- Job: keeps rain and hose water (IP65) out of a vehicle body, between a removable lid and the tube frame under it.
- Datum: X forward from the middle of the cross rail under the lid's rear edge; Y from the vehicle's centre plane.
- Rails: side rails centred on Y ±200.3 and a front rail on X 605.3, all 25 wide with 3 mm corner radii. The front corners are cut off by 36.4 x 36.4 on the centre line. The rear cross rail is 40 wide.
- A drain gutter needs X -6 to 6 on that rear rail.
- The screwed-down lid lies 5 mm above the rails.
- Four lid screws at X 69 and 527, Y ±200.3, each inside a metal limiter 10 mm in diameter.
- The lid is thin sheet, so the closing force must stay low. Ribs 35 mm deep under it, along both sides and across both ends, keep it down on the seal between the screws.
- 20 a year.

The lid is thin and has only four screws, so the seal must be soft. I use closed-cell EPDM foam, 8 mm thick, which the limiters let down to 5. At about 50 kPa, a 10 mm strip some 1950 mm long pushes back with roughly 1 kN, or 250 N a screw.

The strip follows the middle of the rails as one closed loop. At the rear it starts 6 mm from the cross rail's middle, which leaves the gutter free. A 10 mm limiter would cut a 10 mm strip in two, so the loop widens to a 20 mm lobe at each screw and keeps 5 mm of foam all round.

It is laser-cut in one piece from sheet, without joints that could leak. Twenty a year don't pay for a cutting die.

The part in OpenSCAD (millimetres):

```openscad
// Front lid gasket. The middle of the rear cross rail, the brief's datum, lies at X = 28 here.

$fn = 96;

SIDES = [-1, 1];  // right, left
SKIN = 2;
HALF = 215;
NOSE_X = 648;
CORNER = 45;
LID_SPLIT_X = 28;
LID_SCREW_X = [97, 555];
TUBE = 25;
RAIL_INSET = SKIN + 0.2 + TUBE / 2;
RAIL_Y = HALF - RAIL_INSET;
GASKET_T = 8;
GASKET_W = 10;
GASKET_LOBE = 20;
LIMITER_D = 10;
GUTTER = 12;

tail_x = LID_SPLIT_X + (GUTTER + GASKET_W) / 2;
screws = [for (x = LID_SCREW_X, side = SIDES) [x, side * RAIL_Y]];

module circles(d, spots) {
    for (spot = spots)
        translate(spot)
            circle(d = d);
}

// The outline from above, that far inside the skin.
module hull_plan(inset, tail_x) {
    y = HALF - inset;
    x = NOSE_X - inset;
    corner = CORNER - inset * (2 - sqrt(2));
    polygon([
        [tail_x, -y],
        [x - corner, -y],
        [x, corner - y],
        [x, y - corner],
        [x - corner, y],
        [tail_x, y]
    ]);
}

linear_extrude(GASKET_T)
    difference() {
        union() {
            difference() {
                hull_plan(RAIL_INSET - GASKET_W / 2, tail_x - GASKET_W / 2);
                hull_plan(RAIL_INSET + GASKET_W / 2, tail_x + GASKET_W / 2);
            }
            circles(GASKET_LOBE, screws);
        }
        circles(LIMITER_D, screws);
    }
```
